In a dry-running compressor, this part turns the shaft's rotation into a 14 mm piston stroke, and it should also balance the moving masses; each machine has two, half a turn apart at opposite ends of the shaft, 60,000 a year. Along the shaft from the pump's middle, the rod's 35 × 62 × 14 mm ball bearing is centred at 96 mm, and a flat on the 15.97 mm shaft, 7 mm from its axis, is centred at 111.5 mm; a fan begins at 128 mm and the housing has a 60 mm radius. The piston pushes with up to 3.5 kN at 2,650 rpm, the rod's turning end has an unbalance of about 1,470 g·mm and the piston about 710 g·mm, and the part must be able to slide on the shaft until assembly has centred the piston.

Half the stroke sets the offset: the bearing seat lies 7 mm from the 16 mm bore. That leaves 17.5 − 7 − 8 = 2.5 mm of metal at the thinnest place, backed by the shaft. The seat is 35.015 mm for a press fit, and a 41 mm collar stops the bearing's inner ring.

Beside the collar is a 14 mm thick half-disc of 38.9 mm radius, opposite the throw. The net balance is estimated at 1,420 g·mm: taken as a force, a little less than the turning mass alone. But the two ends are half a turn apart, so their forces cancel and a rocking couple remains, for which the weight at 111.5 mm has a longer lever than the rod at 96 mm. About the pump's middle the part gives some 169,000 g·mm²; the turning mass takes 1,470 × 96 = 141,000, and the 28,000 left over is about 41% of the piston's 710 × 96 = 68,000. Balancing the whole piston would only turn its shake sideways, and a radius of 40 mm would nearly do that: it gives some 205,000 g·mm², and the 64,000 then left over is about 94% of the piston's.

An M6 set screw bears on the shaft's flat. Until it is tightened, the part slides along to suit the cylinder.

All steps face along the shaft, so the shape can be pressed in one direction from sintered steel, which is cheap at this number and heavy enough for the weight. Bore and seat are then ground, and the cross hole is tapped.

The part in CadQuery (millimetres):

```python
"""Eccentric."""

import math

import cadquery as cq

CYLINDER_X = 96
THROW = 7
EYE_W = 14
CRANK_X = CYLINDER_X - EYE_W / 2
FAN_X = 128
SET_X = 111.5

ECCENTRIC_BORE, ECCENTRIC_D, COLLAR_D, COLLAR_W = 16, 35, 41, 1.5  # takes a 6007 bearing
WEIGHT_R, WEIGHT_W = 38.9, 14  # balances the turning mass and about 40% of the piston, as couples about the pump's middle
ECCENTRIC_SEAT = ECCENTRIC_D + 0.015  # k6


def eccentric_blank(stock=0.15):
    half_chord = math.sqrt(WEIGHT_R**2 - 4**2)
    top = THROW + 23
    weight = (
        cq.Workplane("YZ", origin=(CRANK_X + EYE_W + COLLAR_W, 0, 0))
        .moveTo(-half_chord, -4)
        .threePointArc((0, -WEIGHT_R), (half_chord, -4))
        .lineTo(23, -4)
        .lineTo(23, top - 20)
        .tangentArcPoint((3, top), relative=False)
        .lineTo(-3, top)
        .tangentArcPoint((-23, top - 20), relative=False)
        .lineTo(-23, -4)
        .close()
        .extrude(WEIGHT_W)
    )
    collar = (
        cq.Workplane("YZ", origin=(CRANK_X + EYE_W, THROW * 0, THROW))
        .circle(COLLAR_D / 2)
        .extrude(COLLAR_W)
    )
    seat = (
        cq.Workplane("YZ", origin=(CRANK_X, 0, THROW))
        .circle(ECCENTRIC_SEAT / 2 + stock)
        .extrude(EYE_W)
    )
    bore = cq.Workplane("YZ").circle(ECCENTRIC_BORE / 2 - stock).extrude(FAN_X)
    return weight.union(collar).union(seat).cut(bore)


set_screw = cq.Workplane("XZ").center(SET_X, 0).circle(6 / 2).extrude(WEIGHT_R)  # M6 set screw

result = eccentric_blank(0).cut(set_screw)
```
